Stub axle wanted for a track roller that has support on one side only: the drive wheel fills the middle, so nothing may come closer than 12 mm to the track's middle. Measured outward from the track's middle, two 20 mm bore bearings stand at 30 to 44 and 46 to 60. Loose rings, 20 × 28 × 2, lie at 28 to 30 and 44 to 46. The bearings' inner rings are 28.6 outside. The support is a plate from 66 to 70 with a 20.3 mm hole, and its outer side is free for a spanner. The roller's hub turns round all this; its bore is 47 and it ends at 64. Bearings and rings must be clamped. The load is 900 N, at worst all on the inner bearing. Mud, water; 400 per year.

With one support, the joint to the plate matters most. I turn the pin from C45 with a foot 44 mm across and 5 thick that sits flat on the plate. The hub's 47 bore clears it by 1.5 all round. A 19.9 spigot beyond the foot centres it in the plate and stops 0.5 short of the outer face, so a bolt and washer pull the foot tight.

All 900 N on the inner bearing acts at 37, which is 29 mm from the plate: 26 N m. Over the foot's 22 mm radius, that asks the bolt for 1.2 kN, little for an M10. At the shoulder the lever is 23 mm, and 20.7 N m on 20 mm with a 10 mm bore gives 28 MPa.

The bearing seat is 19.99, a sliding fit, and a 28 mm shoulder at 60 backs the inner ring clear of its seal. The free end stops at 28.5, inside the last ring, so its bolt clamps the stack. One M10 thread right through serves both bolts.

The model, in CadQuery:

```python
"""Nose pin. A stub axle, tapped right through; its wide foot is bolted flat to the cheek."""

import cadquery as cq

NOSE_U, NOSE_FOOT, NOSE_SHIM = (30, 64), (44, 5), (28, 20, 2)  # the ends of its hub, its pin's foot, DIN 988 rings
CHEEK_U = 66
CHEEK = 4
END_RELIEF = 0.5  # axles and pins end this far short of what their bolts clamp
AXLE_END_U = CHEEK_U + CHEEK - END_RELIEF
SHAFT_PLAY = 0.1
LEAD_IN = 0.5
INNER_PLAY = 0.01
WHEEL_BEARING = (20, 28.6, 47, 14)
NOSE_SEATS_U = (NOSE_U[0], NOSE_U[0] + WHEEL_BEARING[3] + NOSE_SHIM[2])
AXLE_TAP = (10, 26)

start = NOSE_U[0] - NOSE_SHIM[2] + END_RELIEF
seat_end = NOSE_SEATS_U[1] + WHEEL_BEARING[3]
foot_start = CHEEK_U - NOSE_FOOT[1]

bore_r = AXLE_TAP[0] / 2
end_r = (WHEEL_BEARING[0] - SHAFT_PLAY) / 2
seat_r = (WHEEL_BEARING[0] - INNER_PLAY) / 2
shoulder_r = NOSE_SHIM[0] / 2
foot_r = NOSE_FOOT[0] / 2

# The turned contour as points (r, z). Standing corners are chamfered; a slight rise is a ramp.
NOSE_PIN = [
    (bore_r, start),
    (end_r - LEAD_IN, start),
    (end_r, start + LEAD_IN),
    (end_r, NOSE_U[0]),
    (seat_r, NOSE_U[0] + LEAD_IN),
    (seat_r, seat_end),
    (shoulder_r - LEAD_IN, seat_end),
    (shoulder_r, seat_end + LEAD_IN),
    (shoulder_r, foot_start),
    (foot_r - LEAD_IN, foot_start),
    (foot_r, foot_start + LEAD_IN),
    (foot_r, CHEEK_U - LEAD_IN),
    (foot_r - LEAD_IN, CHEEK_U),
    (end_r, CHEEK_U),
    (end_r, AXLE_END_U - LEAD_IN),
    (end_r - LEAD_IN, AXLE_END_U),
    (bore_r, AXLE_END_U),
]

result = cq.Workplane("XZ").polyline(NOSE_PIN).close().revolve(360, (0, 0, 0), (0, 1, 0))
```
